The deck closes a robot's base over its boards, ties the chassis posts together and carries the body. Positions are in mm from the robot's centre: x across, y rearward.

- M6 screws or studs to posts at (±115, -88), (±178, 104), (±158.2, -109), and to hanging stop posts at (±137, 37).
- Spring seats under it at (±137, 0), M5: 144 N up. Stop posts: 500 N up.
- Laser scanner, 76 across, passes through at (0, -178); its mount takes M4 at (±55, -178 ±15).
- Plastic liner on top: M4 at (±165, -20) and (±165, 160); a moulding stub under it at (0, -92).
- Cable grommets: 30 mm holes at (±105, 196), 16 mm at (±100, -50).
- Room: 416 x 478, corner radius 59.
- Drips from above must not reach the boards in the middle.
- 2,000 a year.

All neighbours meet the deck on its two faces, so it can stay flat: one laser-cut blank, then tapping. The outline is 400 x 460 mm with 50 mm corners, which leaves about 8 mm to the covers.

The stops and springs set the thickness. Between posts 213 mm apart, 500 N from a stop and 144 N from a spring make about 28 N m. A strip 100 mm wide and 4 mm thick has 267 mm³, so it sees some 105 MPa, and 5052-H32 yields near 190. At 3 mm the same strip would reach 187 MPa. Four millimetres also gives the M4 and M5 screws enough thread to do without inserts.

The post holes are 6.6 mm clearance holes. The laser's opening is 82 mm, 3 mm clear all round, and an 8 mm hole takes the liner's stub. No weight-saving windows are cut, because the sheet is also the roof over the boards.

CAD program (build123d, mm):

```python
"""Deck."""

from build123d import *

SIDES = (-1, 1)
CLEAR = {3: 3.4, 4: 4.5, 5: 5.5, 6: 6.6}  # clearance holes


def both(*points):
    """The points, each after its mirror image across x = 0."""
    return [(side * p[0], *p[1:]) for p in points for side in SIDES]


def grid(x, y, centre=(0, 0)):
    """Four points, x and y to each side of the centre."""
    return [(centre[0] + i * x, centre[1] + j * y) for j in SIDES for i in SIDES]


WIDTH, DEPTH, CORNER = 420, 480, 60
CLIFFS = both((100, -222))
DECK_T = 4
DECK_INSET = 10
PIVOT_Y = -109
PIVOT_POST = 20
END_PLAY = 0.2
CARRIER_X = 137
CARRIER_W = 20
BUSH_T = 1
BUSH_X = CARRIER_X + CARRIER_W / 2 + END_PLAY + BUSH_T  # inner face of a pivot post
PIVOT_POST_X = BUSH_X + PIVOT_POST / 2
RUBBER_Y = 37
SPACERS = both((115, -88), (178, 104))
PIVOT_POSTS, STOP_POSTS, SEATS = both((PIVOT_POST_X, PIVOT_Y)), both((CARRIER_X, RUBBER_Y)), both((CARRIER_X, 0))
LASER_Y = -178
LASER_D = 76
LASER_MOUNT_SCREWS = grid(55, 15)
LINER_SCREWS = both((165, -20), (165, 160))
LINER_GATE, GATE_RELIEF = (0, -92), 8  # the vestige of the slot liner's sprue stands in a hole of the deck
TRUNKS, CLIFF_LEADS = both((105, 196)), both((CLIFFS[1][0], -50))  # both pass the deck beside the boards, not over them
TRUNK_GROMMET = (30, 24, 37)
LEAD_GROMMET = (16, 12, 20)


def plan(inset):
    with BuildSketch() as outline:
        RectangleRounded(WIDTH - 2 * inset, DEPTH - 2 * inset, CORNER - inset)
    return outline.sketch


def offset_by(points, x, y):
    return [(x + u, y + v) for u, v in points]


DECK_M4 = LINER_SCREWS + offset_by(LASER_MOUNT_SCREWS, 0, LASER_Y)

with BuildPart() as deck:
    with BuildSketch():
        add(plan(DECK_INSET))
        with Locations((0, LASER_Y)):
            Circle(LASER_D / 2 + 3, mode=Mode.SUBTRACT)
    extrude(amount=DECK_T)
    for d, points in ((CLEAR[6], SPACERS + PIVOT_POSTS + STOP_POSTS), (5, SEATS), (4, DECK_M4), (TRUNK_GROMMET[0], TRUNKS), (LEAD_GROMMET[0], CLIFF_LEADS), (GATE_RELIEF, [LINER_GATE])):
        with Locations(*points):
            Hole(d / 2)

result = deck.part
```
